At the loading end of a conveyor the belt turns back round an idle pulley. This part is the pulley's shell.

- Axial places are from the pulley's middle.
- The belt is 500 wide and can wander 3 mm each way. The shell must help to centre it.
- The belt's back leaves level with a steel bed, 51 above the axis.
- A guard bar stands 55 from the axis.
- Two hubs with rims 96.06 across and 20 long are pressed in. Their outer faces must end at ±252.
- The pulley's supports begin at ±285.6.
- Highest belt tension: 1,200 N in each run, 2,400 N together.
- It turns at about 46 rpm for two shifts a day, in a dry hall.
- 60 are needed a year.

The belt has to be turned, centred and kept level with the bed. A shell 102 across puts its back at 51 above the axis. It is 520 long, which leaves 7 mm beyond a belt that has wandered 3.

For centring, the middle 260 is cylindrical and each outer quarter tapers by 1 mm on the diameter. The belt climbs toward the larger middle. That crown is turned on the lathe, which also bores the ends.

Each end is bored to 96, a press fit of 0.06 on the hub. The seat stops at a step 1 mm high, 232 from the middle, so a hub pushed home has its outer face at 252 without measuring.

The material is S235 tube with a 4 mm wall. The belt bends it with about 2,400 × 0.484/8 = 145 N m, and a section modulus of 29 cm³ keeps the stress to 5 N/mm². It is zinc plated with the seats masked.

The model, in OpenSCAD:

```openscad
// Tail tube.

$fn = 240;

PULLEY_D = 102;
PULLEY_L = 520;
CROWN = 1;
TUBE_T = 4;
HUB_L = 20;
HUB_RECESS = 8;
HUB_STEP = 1;
EDGE = 0.5;
SHOULDER_R = 0.5;
HUB_X = PULLEY_L / 2 - HUB_RECESS;

bore = PULLEY_D - 2 * TUBE_T;
end = PULLEY_L / 2;
step = HUB_X - HUB_L;
seat = bore + 2 * HUB_STEP;

function reversed(points) = [for (i = [len(points) - 1 : -1 : 0]) points[i]];

// An outline that is drawn for +z, after its mirror image.
function both_ends(half) = concat([for (p = reversed(half)) [p[0], -p[1]]], half);

// A round piece from the (diameter, z) points of its half section.
module turned(points) {
    rotate_extrude()
        polygon([for (p = points) [p[0] / 2, p[1]]]);
}

outside = [
    [PULLEY_D, end / 2],
    [PULLEY_D - CROWN, end - EDGE],
    [PULLEY_D - CROWN - 2 * EDGE, end]
];

shoulder = [
    for (a = [-90 : 10 : 0])
        [seat - 2 * SHOULDER_R * (1 - cos(a)), step + SHOULDER_R * (1 + sin(a))]
];

inside = concat(
    [[bore, step]],
    shoulder,
    [[seat, end - 1], [seat + 1, end]]
);

turned(concat(both_ends(outside), reversed(both_ends(inside))));
```
